This is the body of a robot arm's large joint. It holds the drive unit and carries the next link on a side branch. Positions are from the joint's axis and its front plane; angles run anticlockwise as seen from the rear.

- Drive unit: 110 mm across from 22.5 to 60 mm, where its flange ends in a flat shoulder; 90 mm across behind. The flange has eight M4 threads on a 98 mm circle, 15° each side of 0°, 90°, 180° and 270° (branch at 0°), and a slot for a 4 mm dowel at 135°.
- Branch axis at 76 mm; its shoulder 62 mm from the joint's axis. Beyond it, a 100 mm hub enters by 14.5 mm, with eight evenly spaced radial M5 threads 7 mm from the shoulder and a slot for a 4 mm dowel at 46 mm radius, on the 90° side; the first thread is 22.5° from it.
- The branch's end turns inside a 110.4 mm bore.
- Front: the link before, 115 mm across, has its shoulder on the front plane, and its 109.4 mm sleeve enters by 14.5 mm. The housing turns on it, with a 0.6 mm gap for a foam seal.
- Zero marks: in the middle of each joint's travel, the mark on the link before stands at 135°, and that on the next joint stands 135° from the branch hub's dowel, round by the front.
- Rear: a cover, 115 mm across, at 134 mm, with four M3 screws on a 102 mm circle, the first at 45°.
- Three 3 mm wires pass from rear to branch.
- 150 N m peak from the drive; the joint's brake slips at 202 N m; 300 a year.

The drive unit and the branch hub set two crossing bores, so I make a T of two equal cylinders, 115 mm across to match the cover. At 300 a year a die doesn't pay, and milling from solid wastes most of a 5.5 kg block. I sand-cast it in A356 and machine only the seats, bores, sleeve, end faces and holes.

The general wall is 4 mm. Round the 110 mm drive unit it is 2.3 mm, which leaves 0.2 mm of air. With only 0.5 mm to machine, this wall would be cast 2.8 mm thick, which is too thin for sand. So the core leaves 2 mm of stock: the wall is cast 4.3 mm thick and bored out. An 8 mm seat takes the M4 screws; 202 N m puts 515 N on each. The sleeve is 109.4 mm outside, so it turns in the 110.4 mm bore with 0.5 mm all round, and its 4.7 mm wall takes the countersunk M5 heads.

The blend between the cylinders is 4 mm in the saddle and widens to 19 mm on the cheeks. Beside the branch's bore the cheeks are solid, about 15 mm thick, so the foundry must set chills there against shrinkage holes. Behind the seat, 8.5 mm between drive unit and wall lets the wires down to the branch. Four lugs carry the M3 threads.

The model, in CadQuery:

```python
"""Large housing."""

import cadquery as cq
from math import cos, hypot, radians, sin, sqrt


def spaced(count, first=0.0):
    """Angles at even steps round a circle."""
    return [first + 360 * k / count for k in range(count)]


LEAD = 0.5  # lead-in chamfer
JOINT_GAP = 0.6  # between links that turn on each other, and on each side of a trim ring
PITCH = {2: 0.4, 2.5: 0.45, 3: 0.5, 4: 0.7, 5: 0.8, 6: 1, 8: 1.25}
CLEAR = {2.5: 2.9, 3: 3.4, 4: 4.5, 5: 5.5, 6: 6.6, 8: 9}
COUNTERBORE = {2.5: 5, 3: 6, 4: 8, 5: 10}
SUNK_HEAD = 2.24  # ISO 10642 head, in diameters
SUNK_BELOW = 0.3  # a countersunk head lies this far under the face


class LARGE:
    """J1 to J3."""
    r, wall = 57.5, 4  # housing
    axis_z, branch = 76, 62  # the branch's axis, and its shoulder from the joint's axis
    length = 134
    cap_m, cap_r, lug_r, lug_high = 3, 51, 4.5, 14
    mark_at = 135  # zero mark
    # sleeve and hub that join two links
    sleeve, sleeve_r, hub_r, mouth_r = 14.5, 54.7, 50, 42
    cross_m, cross_z, cross_at = 5, 7, spaced(8, 22.5)
    dowel, dowel_long, dowel_r = 4, 10, 46
    # strain wave reducer, size 25
    gear_z, gear_long, gear_r = 12, 34, 55
    # motor cup and the seat that holds it
    plate, cup_flange, cup_r, seat = 5, 9, 45, 8
    seat_m, seat_bolt_r, seat_at = 4, 49, [a + b for a in spaced(4) for b in (-15, 15)]
    seat_dowel_at = 135


CAP_AT = spaced(4, 45)
SADDLE_BLEND, CHEEK_BLEND = 4, 0.33  # the blend of a housing's T: in mm, and as a share of its radius
LUG_BLEND = 3
CAP_THREAD = 7.5
MARK, MARK_DEEP, MARK_OFF = 2.5, 0.5, 3.5  # zero marks: the two beside a joint's gap meet at the middle of its range
SPOT_DEEP = 1.6  # the spot faces on the seat

j = LARGE
# the levels at which the parts stack up
j.skirt_r = j.gear_r + 0.2
j.plate_z = j.gear_z + j.gear_long
j.cup_z = j.plate_z + j.plate
j.seat_z = j.cup_z + j.cup_flange
j.seat_back = j.seat_z + j.seat


def broken(points):
    """A profile of (r, z) points; a third number chamfers that corner."""
    out = []
    for before, (r, z, *size), after in zip(points[-1:] + points[:-1], points, points[1:] + points[:1]):
        for to in (before, after) if size else ():
            share = size[0] / hypot(to[0] - r, to[1] - z)
            out.append((r + (to[0] - r) * share, z + (to[1] - z) * share))
        out += [] if size else [(r, z)]
    return out


def turned(points):
    """Such a profile, revolved about z."""
    return cq.Workplane("XZ").polyline(broken(points)).close().revolve(360, (0, 0, 0), (0, 1, 0))


def branch_turned(j, points):
    """Such a profile, revolved about the branch's axis, with z from its shoulder."""
    return (
        cq.Workplane("XZ", origin=(j.branch, 0, j.axis_z))
        .polyline([(z, r) for r, z in broken(points)])
        .close()
        .revolve(360, (0, 0, 0), (1, 0, 0))
    )


def branch_rotated(j, tool, angle):
    """A tool turned about the branch's axis."""
    return tool.rotate((0, 0, j.axis_z), (1, 0, j.axis_z), angle)


def circle_of(radius, angles):
    """Places on a bolt circle."""
    return [(radius * cos(radians(a)), radius * sin(radians(a))) for a in angles]


def drill(places, z, d, high):
    """Tools for holes from the level z, upward or, if high is negative, downward."""
    return cq.Workplane("XY", origin=(0, 0, z)).pushPoints(places).circle(d / 2).extrude(high)


def pilot_depth(m, thread):
    """How deep a blind hole is drilled for so much thread."""
    return thread + 2.5 * PITCH[m]


def tee(j, low, high, out):
    """A housing's outside: two equal cylinders, blended tightly in the saddle and widely on the cheeks."""
    wires = []
    for angle in range(-88, 89, 8):
        w = j.r * cos(radians(angle))
        blend = SADDLE_BLEND + (CHEEK_BLEND * j.r - SADDLE_BLEND) * sin(radians(angle)) ** 2
        over, under = j.axis_z + w, j.axis_z - w
        wires.append(
            cq.Workplane("XZ", origin=(0, -j.r * sin(radians(angle)), 0))
            .moveTo(w, over + blend)
            .lineTo(w, high + 8)
            .lineTo(-w, high + 8)
            .lineTo(-w, low - 8)
            .lineTo(w, low - 8)
            .lineTo(w, under - blend)
            .radiusArc((w + blend, under), blend)
            .lineTo(out + 8, under)
            .lineTo(out + 8, over)
            .lineTo(w + blend, over)
            .radiusArc((w, over + blend), blend)
            .close()
            .val()
        )
    limits = (
        cq.Workplane("XY")
        .box(4 * j.r, 4 * j.r, high - low, centered=(True, True, False))
        .translate((out - 2 * j.r, 0, low))
    )
    return cq.Workplane(obj=cq.Solid.makeLoft(wires)).intersect(limits)


def cap_lug(j, z, high):
    """The lug for a cap screw, blended into the housing's wall."""
    wall = j.r - j.wall + 0.1
    out, off = wall - LUG_BLEND, j.lug_r + LUG_BLEND
    x = (out ** 2 - off ** 2 + j.cap_r ** 2) / (2 * j.cap_r)
    y = sqrt(out ** 2 - x ** 2)
    nose = [(j.cap_r + (x - j.cap_r) * j.lug_r / off, s * y * j.lug_r / off) for s in (1, -1)]
    root = [(x * wall / out, s * y * wall / out) for s in (1, -1)]
    return (
        cq.Workplane("XY", origin=(0, 0, z))
        .moveTo(*nose[0])
        .threePointArc((j.cap_r - j.lug_r, 0), nose[1])
        .radiusArc(root[1], LUG_BLEND)
        .lineTo(j.r + 3, root[1][1])
        .lineTo(j.r + 3, root[0][1])
        .lineTo(*root[0])
        .radiusArc(nose[0], LUG_BLEND)
        .close()
        .extrude(high)
    )


def housing_room(j, stock=2, past=1):  # with less stock, the wall round the reducer would be cast too thin for sand
    """What the core leaves hollow, with the stock on the seats and the length by which it runs out of each end."""
    inner, skirt, bore = j.r - j.wall, j.skirt_r - stock, j.cup_r - stock
    way = branch_turned(j, [
        (0, j.sleeve + past), (j.hub_r - stock - LEAD, j.sleeve + past), (j.hub_r - stock - LEAD, stock, 1.5),
        (j.mouth_r, stock), (j.mouth_r, -j.branch + 12), (0, -j.branch + 12),
    ])
    # the wall stays round the reducer
    way = way.cut(cq.Workplane("XY").circle(j.r + 0.5).extrude(j.seat_back + SPOT_DEEP + 1.2))
    room = turned([
        (0, -past), (skirt, -past), (skirt, j.seat_z - stock, 2), (bore, j.seat_z - stock), (bore, j.seat_back + SPOT_DEEP),
        (inner, j.seat_back + SPOT_DEEP, 1), (inner, j.length + past), (0, j.length + past),
    ])
    lug = cap_lug(j, j.length - j.lug_high, j.lug_high + past)
    for angle in CAP_AT:
        room = room.cut(lug.rotate((0, 0, 0), (0, 0, 1), angle))
    return room.union(way)


part = tee(j, JOINT_GAP, j.length, j.branch)

# from the shoulder over the sleeve to its floor
part = part.union(branch_turned(j, [
    (j.sleeve_r, 0), (j.sleeve_r, j.sleeve, LEAD), (j.hub_r, j.sleeve, LEAD), (j.hub_r, 0),
]))
part = part.cut(housing_room(j))

# skirt over the reducer, seat and pilot bore for the motor cup
part = part.cut(turned([
    (0, 0), (j.skirt_r + JOINT_GAP + LEAD, 0), (j.skirt_r, JOINT_GAP + LEAD), (j.skirt_r, j.seat_z), (j.cup_r + LEAD, j.seat_z),
    (j.cup_r, j.seat_z + LEAD), (j.cup_r, j.seat_back + SPOT_DEEP + 1), (0, j.seat_back + SPOT_DEEP + 1),
]))
bolts = circle_of(j.seat_bolt_r, j.seat_at)
part = part.cut(drill(bolts, j.seat_back, COUNTERBORE[j.seat_m] + 0.5, SPOT_DEEP + 1.5))
part = part.cut(drill(bolts, j.seat_back, CLEAR[j.seat_m], -j.seat))

# the dowel that clocks the cartridge in its housing
part = part.cut(drill(circle_of(j.seat_bolt_r, [j.seat_dowel_at]), j.seat_z, j.dowel, j.dowel_long / 2 + 1))

# blind tapped holes for the cap
caps = circle_of(j.cap_r, CAP_AT)
part = part.cut(drill(caps, j.length, j.cap_m, -CAP_THREAD))
part = part.cut(drill(caps, j.length, j.cap_m - PITCH[j.cap_m], -pilot_depth(j.cap_m, CAP_THREAD)))

# the cross screws and the clocking dowel of the sleeve
mouth, bore = SUNK_HEAD * j.cross_m / 2 + SUNK_BELOW, CLEAR[j.cross_m] / 2
deep = j.sleeve_r - j.hub_r + 1
countersink = (
    cq.Workplane("XY", origin=(j.branch + j.cross_z, j.sleeve_r, j.axis_z))
    .polyline([(0, -deep), (bore, -deep), (bore, bore - mouth), (mouth + 0.2, 0.2), (0, 0.2)])
    .close()
    .revolve(360, (0, 0, 0), (0, 1, 0))
)
for angle in j.cross_at:
    part = part.cut(branch_rotated(j, countersink, angle))
part = part.cut(
    cq.Workplane("YZ", origin=(j.branch, j.dowel_r, j.axis_z)).circle(j.dowel / 2).extrude(-(j.dowel_long / 2 + 1))
)

# the marks beside the housing's own gap and beside its branch's
own = (
    cq.Workplane("YZ", origin=(j.r - MARK_DEEP, 0, JOINT_GAP + MARK_OFF))
    .circle(MARK / 2)
    .extrude(MARK_DEEP + 1)
    .rotate((0, 0, 0), (0, 0, 1), j.mark_at)
)
branch_mark = (
    cq.Workplane("XZ", origin=(j.branch - MARK_OFF, j.r - MARK_DEEP, j.axis_z))
    .circle(MARK / 2)
    .extrude(-(MARK_DEEP + 1))
)
part = part.cut(own).cut(branch_rotated(j, branch_mark, j.mark_at + 90))

result = part
```
